Please design the hand at the end of a toy robot's bendable arm. Children hold it to pose the arm, drag the robot by it and chew on it.

The arm is a 7 mm cotton braid over a wire core. The core ends in a flat steel eye, 6.6 mm across and 1.7 mm thick, with a 3.2 mm bore. Taking the eye's centre as zero, the braid starts 4.2 mm back along the cord.

The hand must stay on under a 90 N pull along the cord, since it would be a choking hazard by itself. No metal may show or be felt. Keep it light: the shoulder is sized for 10 g at the hand. We need 40,000 a year in a bright colour.

A plain ball has no edge to bite or snag. At 20 mm across, in beech, it weighs about 3 g, well below what the shoulder can hold. It is turned, drilled in a cup jig and painted.

The cord hole is 7.1 mm across and ends in a drill point that stops the eye 1.5 mm past the ball's centre. A 3.1 mm hole from the back crosses it there, for a 3 mm beech dowel through the eye. The dowel's end is filled and painted, so nothing shows.

Two holds share the pull. The braid is glued over 6.3 mm in the straight part of the hole: 90 / (π × 7 × 6.3) = 0.65 MPa. If that glue failed, the dowel alone would see 6 MPa of shear and at most 60 MPa of bending across the 7.1 mm hole, still below beech's strength of about 100 MPa. A chamfer leads the braid in: it is set at 1 mm from the ball's pole, but the ball's curve leaves only 0.25 mm of it.

The model, in build123d:

```python
"""Hand. The centre is at the origin; the cord enters from +z and the dowel from +y."""

import math
from build123d import *

GLUE = 0.1  # play of the glued dowel, added to its hole's diameter
LEAD = 0.5
DRILL_POINT = 118
BELOW = (Align.CENTER, Align.CENTER, Align.MAX)
HAND_D = 20
CORD_HOLE_D, CORD_LEAD, CORD_PAST = 7.1, 1, 1.8  # the hole runs this far past the eye's centre, and its point stops the eye
LOCK_D = 3
LOCK_PAST = 6.5
HAND_EYE = 1.5  # past the hand's centre
LOCK_HOLE_D = LOCK_D + GLUE


def facing(origin, normal):
    return Location(Plane(origin, z_dir=normal))


HAND_MOUTH = Pos(0, 0, HAND_D / 2)
LOCK_MOUTH = facing((0, HAND_D / 2, -HAND_EYE), (0, 1, 0))


def point_length(d):
    return d / 2 / math.tan(math.radians(DRILL_POINT / 2))


def bore(d, depth, lead=LEAD, pointed=False):
    """Cuts a blind hole down from each of the current places: flat from a Forstner bit, or pointed from a twist drill."""
    Cylinder(d / 2, depth, align=BELOW, mode=Mode.SUBTRACT)
    if lead:
        Cone(d / 2 - lead, d / 2 + lead, 2 * lead, align=BELOW, mode=Mode.SUBTRACT)
    if pointed:
        with Locations((0, 0, -depth)):
            Cone(0, d / 2, point_length(d), align=BELOW, mode=Mode.SUBTRACT)


with BuildPart() as hand:
    Sphere(HAND_D / 2)
    with Locations(HAND_MOUTH):
        bore(CORD_HOLE_D, HAND_D / 2 + HAND_EYE + CORD_PAST, CORD_LEAD, pointed=True)
    with Locations(LOCK_MOUTH):
        bore(LOCK_HOLE_D, HAND_D / 2 + LOCK_PAST, lead=0, pointed=True)

result = hand.part
```
